An instrument for reading wafer edges is levelled by three screws, each running in a threaded bush on top of an aluminium leg. Design the bush. Heights are from the leg's top.

- The leg has a 10 mm hole, 13 mm deep, with a 9 mm bore below it. Its top is at least 14.6 mm across.
- The screw is stainless steel, M6 x 0.5, and moves 1 mm each way. At mid-travel it has a neck 4.6 mm in diameter and 5 mm long, centred 2.6 mm above the leg. Its thread continues for at least 12 mm below the neck.
- An M3 x 4 set screw must bear on that neck to lock the setting, and be reachable from outside the leg.
- The seat above the screw can come down to 7.6 mm.
- Axial load in the shipping crate: (4 kg x 147 m/s² + 158 N of springs) / 2 = 370 N.
- Cleanroom use, set by hand a few times in its life.
- 180 a year.

The screw is stainless steel, and a fine thread of the same metal could gall, so the bush is brass C360. It is turned, with shank and thread cut in one chucking so that the screw stands true to the leg.

The shank is 9.94 mm across and 12 mm long. In the 10 mm hole that leaves 0.03 mm a side for adhesive, and the bush can be turned until its lock screw faces outward before the bond sets. A head 14 mm across sits on the leg's top and takes the load, so the bond does not carry it.

The head is 6 mm high, below the 7.6 mm limit. Its wall is (14 − 6) / 2 = 4 mm, which gives the M3 lock screw its thread; the hole lies 2.6 mm up, opposite the neck. The M6 x 0.5 thread runs the full 18 mm, and about 12 mm of it holds the screw below the neck. Three shallow grooves ring the head.

The model, in CadQuery:

```python
"""Adjuster bush. z = 0 is the leg's top and Z runs down into the leg, so the head lies at negative z."""

from math import cos, radians, sin
import cadquery as cq


def polar(r, angle):
    return (r * cos(radians(angle)), r * sin(radians(angle)))


BOND = 0.06  # a bonded shank is so much under its hole
ADJUSTER_D = 6
BUSH_HEAD_D = 14
BUSH_HEAD = 6
BUSH_D = 10
BUSH_SHANK = 12
GRIP_D = 13.2
GRIP_WIDE = 0.5
GRIP_GROOVES = (-5, -4, -3)
LOCK_ANGLE = 250
LOCK_HEIGHT = -2.6


def radial(r, angle, z):
    """A point on a cylinder, and the way in to its axis."""
    return (*polar(r, angle), z), (*polar(-1, angle), 0)


r, shank, hole = BUSH_HEAD_D / 2, (BUSH_D - BOND) / 2, ADJUSTER_D / 2
part = (
    cq.Workplane("XZ")
    .polyline([
        (hole, -BUSH_HEAD),
        (r - 0.6, -BUSH_HEAD),
        (r, 0.6 - BUSH_HEAD),
        (r, 0),
        (shank, 0),
        (shank, BUSH_SHANK - 0.7),
        (shank - 0.7, BUSH_SHANK),
        (hole, BUSH_SHANK),
    ])
    .close()
    .revolve(360, (0, 0), (0, 1))
)
for z in GRIP_GROOVES:
    groove = (
        cq.Workplane("XY", origin=(0, 0, z))
        .circle((BUSH_HEAD_D + 1) / 2)
        .circle(GRIP_D / 2)
        .extrude(GRIP_WIDE)
    )
    part = part.cut(groove)

at, along = radial(r, LOCK_ANGLE, LOCK_HEIGHT)
lock = cq.Workplane(cq.Plane(origin=at, xDir=(0, 0, 1), normal=along)).circle(3 / 2).extrude(r)
part = part.cut(lock)

result = part
```
